A robot's hollow cast links have round openings, left by the casting cores or needed to reach a motor's plugs. Each needs a lid.

- Opening: 96 mm diameter in a flat milled seat 128 mm across.
- Four M4 threads in the seat on a 111 mm circle, evenly spaced.
- No load but knocks and the odd hand; no pressure.
- Indoors, in oily workshop dust.
- Fitters take some of them off for service, with ordinary hand tools.
- Three per robot, 600 a year, all interchangeable.

Nothing here needs more than a flat disc. I cut it by laser from 2 mm S235 sheet; at 600 a year that needs no tool, and a change of size is only a new cutting file.

At 124 mm diameter it covers the 96 mm opening with a 14 mm land all round and stays 2 mm inside the edge of the milled seat. Four 4.5 mm holes on the 111 mm circle take M4 screws with some play and keep about 4 mm of metal to the rim.

The pattern is evenly spaced, so the lid fits in any of four positions and either way up. Tumbling takes off the cut burr, which matters on a piece that is handled in service, and powder coating keeps it from rusting.

The model, in CadQuery:

```python
"""Arm lid."""

import cadquery as cq

CLEAR = {3: 3.4, 4: 4.5, 5: 5.5, 6: 6.6, 8: 9, 10: 11, 12: 13.5, 16: 17.5, 20: 22}  # ISO 273, medium
ARM_LID_D = 124
ARM_LID_CIRCLE = 111
ARM_LID_T = 2

result = (
    cq.Workplane("XY")
    .circle(ARM_LID_D / 2)
    .extrude(ARM_LID_T)
    .faces(">Z")
    .workplane(origin=(0, 0, ARM_LID_T))
    .polarArray(ARM_LID_CIRCLE / 2, 45, 360, 4)
    .hole(CLEAR[4])
)
```
